This is the running tyre of a support roller under a hand-pushed sheet slitter, which rolls outdoors on a black anodised aluminium slope and puts up to 100 N on one roller. It sits on a ball bearing 688, 16 mm across and 5 mm wide, whose axis is 11 mm above the slope and can be set 0.5 mm either way; measured along the axle from the mounting wall, a hexagon 14 mm across flats ends at 4.5 mm and the bearing runs from 7 to 12 mm. The tyre must not scratch the slope or walk off its bearing, and 4,000 are needed a year.

Acetal runs on anodised aluminium without scratching it, takes no harm from rain, and is stiff enough to hold a bearing. The tyre is a small round part with one close bore, so it is turned from 25 mm rod, with no mould to pay for.

The axis height gives the 22 mm diameter. The tyre is 9 mm wide, centred on the bearing, so the load does not tilt it.

The bearing presses into a seat of 15.92 mm, 0.08 mm under its size, and stops against a lip 2 mm thick. The lip's hole is 13.5 mm, so it touches only the outer ring. The lip faces the wall and ends 0.5 mm from the hexagon, which is larger than the hole. The tyre is therefore caught both ways: the bearing stops the lip on one side and the hexagon on the other, even if the press fit loosens. The outer edges are chamfered 0.5 mm.

The model, in CadQuery:

```python
"""Plain roller. The origin is in its middle, 9.5 mm from the mounting wall; z runs along the axle, away from the wall."""

import cadquery as cq

BEARINGS = {3200: (10, 16, 30, 14), 688: (8, 10.6, 16, 5)}  # bore, inner ring, outside and width, to ISO 15
ROLLER_D, ROLLER_WIDTH, ROLLER_CHAMFER = 22, 9, 0.5
ROLLER_BEARING = BEARINGS[688][3]
ROLLER_SEAT_D = BEARINGS[688][2] - 0.08  # press seat for a bearing 688
ROLLER_LIP_D, ROLLER_LIP = 13.5, (ROLLER_WIDTH - ROLLER_BEARING) / 2
d = ROLLER_D

tyre = (
    cq.Workplane("XY")
    .cylinder(ROLLER_WIDTH, d / 2)
    .faces(">Z")
    .workplane()
    .cboreHole(ROLLER_LIP_D, ROLLER_SEAT_D, ROLLER_WIDTH - ROLLER_LIP)
)
tyre = tyre.faces(">Z").edges().chamfer(ROLLER_CHAMFER)
tyre = tyre.faces("<Z").edges(cq.selectors.RadiusNthSelector(-1)).chamfer(ROLLER_CHAMFER)

result = tyre
```
